We need the floor of a driverless pallet truck's bumper, 200 a year. It ties the bumper wall to the chassis skirt and carries two safety scanners. Datum: steering axis, x forward.

- Skirt, outer face: half-width 195, front at x 145, corners R72, open to the rear.
- Wall, inner face: front at x 244, half-width 411, corners R100. From x 91 its flanks run in to half-width 331 at x −87.
- Casters swivel about (6, ±285). At this height each wheel sweeps a 118 mm circle.
- Each scanner stands on three M6 levelling screws, at (191.3, ±316.9), (114.9, ±393.3) and (112.8, ±314.8). They reach 6 mm below its top face, and springs press on it with 450 N at each.

Nothing may hang lower than 30 mm above the floor. Indoor use, with knocks at the corners.

The scanners must stay level when the bumper is knocked, so I make the floor one flat horseshoe that closes on the skirt and the wall all round, where it can be welded. It is laser cut from 8 mm S355, a steel that welds readily to its neighbours. No folds are needed.

The 8 mm also give the levelling screws their thread: M6 is tapped straight into the plate, and 6 mm of engagement equals the screw's diameter. No nuts are needed on the underside, where they would cost ground clearance.

Each caster turns in a 132 mm hole, 7 mm clear of its sweep all round. The narrowest strip left between that hole and the wall is about 14 mm, and the wall backs it.

CAD program (build123d, mm):

```python
"""Bumper tray. The steering axis is at x = 262, and z is the height above the ground."""

import math
from build123d import *

CUT = Mode.SUBTRACT
SIDES = (-1, 1)
Z = Vector(0, 0, 1)
PLAN = Plane.XY
CHASSIS_X, CHASSIS_Z, SKIRT_X, SKIRT_HALF, SKIRT_T, SKIRT_R = 173, 30, 407, 195, 8, 64
BUMPER_T = 8
WALL_T = 4
WALL_R = 100
BUMPER_REAR_HALF = 335
BUMPER_KNEE = 352
BUMPER_HALF = 415
BUMPER_X = 510
CASTER_AT = (268, 285)
SCANNER_AT = (425, 365)
SCANNER_AIM = 45
SCANNER_EARS, SCANNER_PLATE_T, DISC_STACK = [(-14, -54), (-14, 54), (-71, 0)], 4, (12.5, 6.2, 6)  # three screws on disc springs level it, by 0.6 each way
SCANNER_Z = CHASSIS_Z + BUMPER_T + DISC_STACK[2] + SCANNER_PLATE_T


def path(corners, closed=False):
    """Lines through corners (u, v), each rounded by its third number."""
    ends, edges = [], []
    for k, corner in enumerate(corners):
        p, r = Vector(*corner[:2]), corner[2] if len(corner) > 2 else 0
        if not r:
            ends.append((p, None, p))
            continue
        a, b = ((Vector(*corners[j % len(corners)][:2]) - p).normalized() for j in (k - 1, k + 1))
        half = math.radians(a.get_angle(b)) / 2
        ends.append((p + a * r / math.tan(half), p + (a + b).normalized() * (r / math.sin(half) - r), p + b * r / math.tan(half)))
    for k, (start, middle, end) in enumerate(ends):
        if middle is not None:
            edges.append(Edge.make_three_point_arc(start, middle, end))
        if (closed or k + 1 < len(ends)) and (ends[(k + 1) % len(ends)][0] - end).length > 1e-6:
            edges.append(Edge.make_line(end, ends[(k + 1) % len(ends)][0]))
    return Wire(edges)


def outline(*corners):
    return Face(path(corners, True))


def shifted(corners, by):
    """The open line through corners, moved to its left."""
    points = [Vector(*c[:2]) for c in corners]
    lefts = [Z.cross((b - a).normalized()) for a, b in zip(points, points[1:])]
    moved = []
    for c, p, m, n in zip(corners, points, [lefts[0], *lefts], [*lefts, lefts[-1]]):
        q = p + (m + n) * by / (1 + m.dot(n))
        moved.append((q.X, q.Y, c[2] - math.copysign(1, m.cross(n).Z) * by) if len(c) > 2 else (q.X, q.Y))
    return moved


def mirrored(*corners):
    """Corners of the near half in (x, y), and on through those of the far half."""
    return [*corners, *((c[0], -c[1], *c[2:]) for c in corners[::-1])]


def prism(face, plane, start, end, mode=Mode.ADD):
    """Extrudes a sketch on plane from start to end, along the axis square to it: z for PLAN."""
    way = Vector(*map(abs, plane.z_dir))
    extrude(Pos(way * start) * (plane * face), amount=end - start, dir=way, mode=mode)


def rounds(d, plane, places, start, end, mode=Mode.ADD):
    prism(Sketch([Pos(*p) * Face(Wire.make_circle(d / 2)) for p in places]), plane, start, end, mode)


def holes(d, plane, places, start, end):
    rounds(d, plane, places, start, end, CUT)


def around(centre, places):
    return [(centre[0] + u, centre[1] + v) for u, v in places]


O = [(0, 0)]
SKIRT_LINE = mirrored((CHASSIS_X, -SKIRT_HALF), (SKIRT_X, -SKIRT_HALF, SKIRT_R + SKIRT_T))
WALL_LINE = mirrored((CHASSIS_X, -BUMPER_REAR_HALF), (BUMPER_KNEE, -BUMPER_HALF, 2.5 * WALL_T), (BUMPER_X, -BUMPER_HALF, WALL_R + WALL_T))
TRAY_TOP = CHASSIS_Z + BUMPER_T
SKIRT_ROOM = [(0, -SKIRT_HALF), *SKIRT_LINE[1:-1], (0, SKIRT_HALF)]


def each_side(centre, places=O):
    return [p for s in SIDES for p in around((centre[0], s * centre[1]), places)]


SCANNERS = [Pos(SCANNER_AT[0], s * SCANNER_AT[1], SCANNER_Z) * Rot(0, 0, s * SCANNER_AIM) for s in SIDES]
EARS = [scanner * Pos(*ear) for scanner in SCANNERS for ear in SCANNER_EARS]

with BuildPart() as tray:
    prism(outline(*shifted(WALL_LINE, WALL_T)), PLAN, CHASSIS_Z, TRAY_TOP)
    prism(outline(*SKIRT_ROOM), PLAN, CHASSIS_Z, TRAY_TOP, CUT)
    holes(132, PLAN, each_side(CASTER_AT), CHASSIS_Z, TRAY_TOP)
    holes(6, PLAN, [(ear.position.X, ear.position.Y) for ear in EARS], CHASSIS_Z, TRAY_TOP)

result = tray.part
```
